- Datum: actuator axis, output face z = 0, angles from x.
- Closes the actuator's back, carries its fixed ring gear and seats on a bracket.
- Bracket: 51.6 mm bore, face at z 3.2; M2.5 bolts at r 28.2: −123, −49, 57, 131°. Key slots 6° wide at −112, −25, 100, 153°, beyond r 29.2.
- Bracket dowels: two bushes, 3.0 mm shanks, r 28.7, −131 and 49°; two M2 studs, r 28, −73 and 107°.
- Motor flange above z 4.2, notched up to z 5.7 at −115/−70 and 68/112°, z 5.8 at −44/2 and 164/215°: M1.6 threads at r 28.8: −180, −144, −95, −18, 34, 93, 140°.
- Cage end to centre on: 48.9 mm diameter, reaching down to z 3.5.
- Ring gear: 32.6 mm flange at z 2.6, seven M1.6 threads at r 15, every 45° from 124°. Flat at 79°, 13.6 mm from the axis, beside the sensor board.
- Output turns inside: 21.2 mm diameter.
- Sensor board 5.3 × 12.4 × 0.6 at 79°, from r 13.65; four wires leave outward. Two M1 thread-forming screws, 1.3 mm from its inner edge, 4.9 mm to each side of its middle.
- Lead clip on the motor flange: 12.2 mm wide, at 79°, seat 30.2 mm from the axis, reaching down to z 5.4.
- 840 N pull from the gear, 6.6 N m. 1,500 yearly.

The gear's pull bends the floor. 840/(2π × 15) = 8.9 N/mm over 9.5 mm gives 42 N mm/mm with both edges held. The floor is 1.5 mm thick, but only 0.9 mm under the gear, where the stress is 6 × 42/0.9² = 311 MPa, and roughly 430 MPa once holes are counted. 6061 yields near 275 MPa, so the cover is 7075, at about 500 MPa. It still needs a load test.

Turning makes the round seats: a 48.92 mm register for the cage, 32.62 mm for the gear and a 21.8 mm opening, 0.3 mm clear of the output. The belly fills the bracket's bore, and the rim is 1.0 mm thick.

Milling adds tabs for the flange's notches, feet for the key slots, and a 0.6 mm pocket that sets the board flush with the floor. A window and channel under it let the wires out, but only as far as the bracket's bore, which the belly fills. From there a groove in the rim's underside at 79°, 3.4 mm wide and 0.6 mm deep, takes the 0.5 mm wires out over the bracket's face. It begins 1.0 mm inside the belly's edge, where they climb about 1.2 mm in two tight bends of some 1 mm radius. It leaves 1.9 mm under the tab there, 0.4 mm just inside the tab and a wall of only 0.34 mm to the cage's register, over 3.4 of the 162 mm round the belly, or 2%. The wires are laid in it before the cover is bolted down, and the bore's edge must be free of burrs there. Screw sinks are only 2.8 mm across, for low heads that suit the thin floor.

CAD program (CadQuery, mm):

```python
"""Large rear cover."""

from math import acos, cos, degrees, radians, sin
import cadquery as cq

CLOSE = 0.01  # on the radius, slid in by hand: here the cage and the ring gear in the cover's seats
EDGE = 0.2
ROOM = 0.3  # between what turns and what stands
TAB_GAP = 0.2
FLOOR = 1.5
BUSH_COLLAR = 3.0
STUD_D = 2.0
STUD_R = 28.0
M1_PILOT = 0.9
M16_CLEAR = 1.8
COVER_SINK = 2.8
MOUNT_CLEAR = 2.7
MOUNT_R = 28.2
SHOULDER = 0.6
RING_SCREWS = range(45, 360, 45)  # degrees from the leads' way out
ET2520 = (20, 25, 4)
BOARD = 0.6
BOARD_SIZE = (5.3, 12.4)
BOARD_GAP = 0.2
BOARD_SCREWS = [(1.3, -4.9), (1.3, 4.9)]
WIRE_WINDOW = (4.6, 6.0)
WIRE_CHANNEL = 3.4
WIRE_CLIMB, RIM_GROOVE, GROOVE_CORNER = 1.0, 0.6, 0.5  # where the wires rise, inside the belly's edge; depth of their groove in the rim; its corners
POCKET_CORNER = 1.2
SPARE = 1.0  # by which the blank's parts stand out before the rim is trimmed

length = 22.5
# Base: tabs, their lower steps and feet run from one angle to another, and to a level
flange_r, pad_r, cover_proud, foot_r = 30.9, 32.1, 0.1, 29.2
cover_z, flange_z, flange_top = 3.2, 4.2, 9.8
tabs = [(-115, -70, 5.7), (-44, 2, 5.8), (68, 112, 5.7), (164, 215, 5.8)]
steps = [(-87, -70, 4.7), (198, 215, 4.7)]
feet = [(-115, -109, 1.7), (-28, -22, 1.7), (97, 103, 1.7), (150, 156, 1.7)]
post_r, bushes = 28.7, (-131, 49)
studs = (-73, 107)
hole_r, cover_screws = 28.8, (-180, -144, -95, -18, 34, 93, 140)
mounts = (-123, -49, 57, 131)
belly_r, belly_z = 25.8, 1.7
# Cage
skirt_r, register_r = 25.85, 24.45
rear = 79
# Gears
bearing = ET2520
ring_r, ring_screw_r, ring_flange_r = 13.55, 15.0, 16.3

# Levels, from the rear cover's floor up
floor_top = belly_z + FLOOR
ring_z = floor_top - BOARD
# Radii, from the gears out
shoulder_r = bearing[0] / 2 + SHOULDER
board_r = ring_r + 0.1
cover_r = flange_r + cover_proud
flat_r = flange_r - 0.7  # seat of the lead clip


def polar(r, angle):
    return r * cos(radians(angle)), r * sin(radians(angle))


def sector(inner, outer, start, end, z, top):
    middle = (start + end) / 2
    return (
        cq.Workplane("XY", origin=(0, 0, z))
        .moveTo(*polar(inner, start))
        .lineTo(*polar(outer, start))
        .threePointArc(polar(outer, middle), polar(outer, end))
        .lineTo(*polar(inner, end))
        .threePointArc(polar(inner, middle), polar(inner, start))
        .close()
        .extrude(top - z)
    )


def on_circle(r, angles):
    return [polar(r, angle) for angle in angles]


def from_underneath(z):
    """A workplane that looks down; angles on it run the other way round."""
    return cq.Workplane(cq.Plane(origin=(0, 0, z), xDir=(1, 0, 0), normal=(0, 0, -1)))


# Rim plate, and the shallow floor with its seats for cage and ring gear
register, seat, opening = register_r + CLOSE, ring_flange_r + CLOSE, shoulder_r + ROOM
blank_r = cover_r + 2 * SPARE
cover = (
    cq.Workplane("XZ")
    .polyline([
        (blank_r, flange_z),
        (register + EDGE, flange_z), (register, flange_z - EDGE),
        (register, floor_top),
        (seat + EDGE, floor_top), (seat, floor_top - EDGE),
        (seat, ring_z),
        (opening, ring_z),
        (opening, belly_z + EDGE), (opening + EDGE, belly_z),
        (belly_r, belly_z),
        (belly_r, cover_z),
        (blank_r, cover_z),
    ])
    .close()
    .revolve(360, (0, 0, 0), (0, 1, 0))
    .rotate((0, 0, 0), (0, 0, 1), rear)
)
tab_r = skirt_r + TAB_GAP
for start, end, top in tabs:
    cover = cover.union(sector(tab_r, cover_r + SPARE, start, end, flange_z, top))
for start, end, top in steps:
    cover = cover.cut(sector(tab_r - SPARE, blank_r, start, end + 5, top, flange_top))
for start, end, sole in feet:
    cover = cover.union(sector(foot_r, cover_r + SPARE, start, end, sole, cover_z))

# The rim's outline, with the flat for the lead clip
half_flat = degrees(acos(flat_r / cover_r))
outline = (
    cq.Workplane("XY")
    .moveTo(*polar(cover_r, rear + half_flat))
    .threePointArc(polar(cover_r, rear + 180), polar(cover_r, rear - half_flat))
    .close()
    .extrude(length)
)
cover = cover.intersect(outline)

# Plain holes in the rim: the bushes' collars, the bracket's M2.5 screws, the studs
for d, r, angles in [(BUSH_COLLAR, post_r, bushes), (MOUNT_CLEAR, MOUNT_R, mounts), (STUD_D, STUD_R, studs)]:
    cover = (
        cover.copyWorkplane(cq.Workplane("XY", origin=(0, 0, flange_top)))
        .pushPoints(on_circle(r, angles))
        .hole(d)
    )

# Countersunk screws of the cover and of the ring gear
for r, angles, z in [(hole_r, cover_screws, cover_z), (ring_screw_r, [rear + angle for angle in RING_SCREWS], belly_z)]:
    cover = (
        cover.copyWorkplane(from_underneath(z))
        .pushPoints(on_circle(r, [-angle for angle in angles]))
        .cskHole(M16_CLEAR, COVER_SINK, 90)
    )

# From the middle of the board's inner edge, x outwards
at_board = cq.Plane(origin=(*polar(board_r, rear), ring_z), xDir=(*polar(1, rear), 0), normal=(0, 0, 1))
pocket_end = BOARD_SIZE[0] + BOARD_GAP

# It opens into the ring gear's seat
pocket_length = pocket_end + POCKET_CORNER
board_pocket = (
    cq.Workplane(at_board)
    .center(pocket_end - pocket_length, 0)
    .rect(pocket_length, BOARD_SIZE[1] + 2 * BOARD_GAP, centered=(False, True))
    .extrude(BOARD)
    .edges("|Z")
    .fillet(POCKET_CORNER)
)

# The window under the board's pads, and the channel that leads the wires out
window_middle = pocket_end - WIRE_WINDOW[0] / 2
wire_window = (
    cq.Workplane(at_board)
    .center(window_middle, 0)
    .rect(*WIRE_WINDOW)
    .extrude(-FLOOR)
    .edges("|Z")
    .fillet(POCKET_CORNER)
)
wire_channel = (
    cq.Workplane(at_board)
    .center(window_middle, 0)
    .rect(belly_r - board_r, WIRE_CHANNEL, centered=(False, True))
    .extrude(-FLOOR)
)

# It takes the wires up from the channel, and out between the rim and the bracket's face
groove_start = belly_r - WIRE_CLIMB
rim_groove = (
    cq.Workplane(at_board)
    .center(groove_start - board_r, 0)
    .rect(pad_r - groove_start, WIRE_CHANNEL, centered=(False, True))
    .extrude(cover_z + RIM_GROOVE - ring_z)
    .edges("|Z")
    .fillet(GROOVE_CORNER)
)

cover = cover.cut(board_pocket).cut(wire_window).cut(wire_channel).cut(rim_groove)
cover = cover.copyWorkplane(cq.Workplane(at_board)).pushPoints(BOARD_SCREWS).hole(M1_PILOT)

result = cover
```
